Both driven wheels of a robot vacuum cleaner sit on one axle, in a unit that swivels endlessly under an acetal gearbox. This part is the unit's upper half; 30,000 are needed a year. Datum: where axle and swivel axis cross; z up, x along the axle, in mm.

- Axle: 3 diameter, turning at 110 rpm. Its thick middle and gear fill x ±11.4; the wheels begin at x ±14.1. It must be laid in from below.
- Spindle: 3 diameter, upright. Its gear reaches z 11.4 and takes thrust there. Both gears are 16.3 across.
- Gearbox: flat underside at z 17, with a ring around the spindle, 8.6 inside and 11.8 outside, hanging 3 down.
- A lower cap closes the unit at z 0, held by two 2.2 x 6.5 screws at y ±13.6.
- Load: 3.4 N upward while running, 100 N when set down hard.

The part is a housing, a pair of axle bearings and a swivel bearing at once. I mould it in PA6, which runs better against the acetal gearbox than acetal on itself would, and bears the steel shafts in grease.

Splitting the housing at the axle's height lets the axle drop in complete with its gear. Each side wall then holds half of a 3.2 mm bore. The walls are 1.9 mm thick and end at x 13.6, half a millimetre from the wheels. The ceiling is at z 11.5, just over the spindle gear's hub.

On the roof stands a collar around the gearbox's ring. Its top face, from 6.5 to 7.9 mm radius, bears on the gearbox: 100 N on 63 mm² is 1.6 MPa. Inside the ring, a boss lengthens the spindle's bore.

The two screw bosses reach 0.6 mm below the joint, into the cap, and so locate it.

The part in CadQuery (millimetres):

```python
"""Turret body. Its origin is on the floor, 15 mm below the point where axle and swivel axis cross; z is up and x along the axle."""

from math import radians, tan
import cadquery as cq

ORIGIN = [(0, 0)]
DRAFT, FINE_DRAFT, LEAD, PILOT_LAND = 1, 0.6, 0.3, 2
PLAY = 0.2
SMALL_PILOT = 1.75
SMALL_BOSS = 5
WELL_TOP = 32
WHEEL_R = 15
SHAFT_D = 3
AXLE_L = 48
TURRET_R, TURRET_X, TURRET_SCREWS = 19, 13.6, [(0, 13.6), (0, -13.6)]
MITRE_HUB = 11.4


def turned(profile, at=ORIGIN):
    """Revolves (r, z) corners about an upright axis at each place."""
    one = cq.Workplane("XZ").polyline(profile).close().revolve(360, (0, 0), (0, 1)).val()
    return cq.Workplane("XY").pushPoints(at).eachpoint(lambda loc: one.moved(loc))


def lean(length, draft=DRAFT):
    return abs(length) * tan(radians(draft))


def boss(at, d, root, tip, lead=0):
    """A round post, d across at its tip."""
    way = 1 if tip > root else -1
    end = [(d / 2, tip - way * lead), (d / 2 - lead, tip)] if lead else [(d / 2, tip)]
    return turned([(0, root), (d / 2 + lean(tip - root, FINE_DRAFT), root), *end, (0, tip)], at)


def hole(at, d, mouth, end, land=None):
    """A cored hole with a lead-in at its mouth. With land, it is d across for that depth only, and has draft beyond."""
    way = 1 if end > mouth else -1
    near = [(d / 2 + LEAD, mouth), (d / 2, mouth + way * LEAD)]
    far = [(d / 2, end)]
    if land:
        far = [(d / 2, mouth + way * land), (d / 2 - lean(abs(end - mouth) - land, FINE_DRAFT), end)]
    return turned([(0, mouth), *near, *far, (0, end)], at)


def turret_outline(grow=0):
    return (
        cq.Sketch()
        .circle(TURRET_R + grow)
        .rect(2 * (TURRET_X + grow), 3 * TURRET_R, mode="i")
        .vertices()
        .fillet(3 + grow)
    )


ceiling = WHEEL_R + MITRE_HUB + 0.1
base = cq.Workplane("XY", origin=(0, 0, WHEEL_R))
shell = base.placeSketch(turret_outline()).extrude(ceiling + 1.8 - WHEEL_R, taper=DRAFT)
cavity = base.placeSketch(turret_outline(-1.9)).extrude(ceiling - WHEEL_R, taper=FINE_DRAFT)
collar = turned(
    [(6.15, ceiling + 1), (8, ceiling + 1), (7.9, WELL_TOP), (6.5, WELL_TOP), (6.2, WELL_TOP - LEAD)]
)  # thrust collar
blocks = (
    cq.Workplane("XY", origin=(0, 0, ceiling + 1))
    .pushPoints([(0, side * (TURRET_R - 2.6)) for side in (1, -1)])
    .rect(1.4, 3)
    .extrude(WHEEL_R - ceiling, taper=DRAFT)
)
axle_bore = (
    cq.Workplane("YZ", origin=(0, 0, WHEEL_R))
    .circle((SHAFT_D + PLAY) / 2)
    .extrude(AXLE_L / 2, both=True)
)

result = (
    shell.cut(cavity)
    .union(collar)
    .union(boss(ORIGIN, 6.6, ceiling + 1, WELL_TOP - 0.5))
    .union(boss(TURRET_SCREWS, SMALL_BOSS, ceiling + 1, WHEEL_R - 0.6, lead=LEAD))
    .union(blocks)
    .cut(hole(ORIGIN, SHAFT_D + PLAY, ceiling, WELL_TOP))
    .cut(hole(TURRET_SCREWS, SMALL_PILOT, WHEEL_R - 0.6, ceiling, land=PILOT_LAND))
    .cut(axle_bore)
)
```
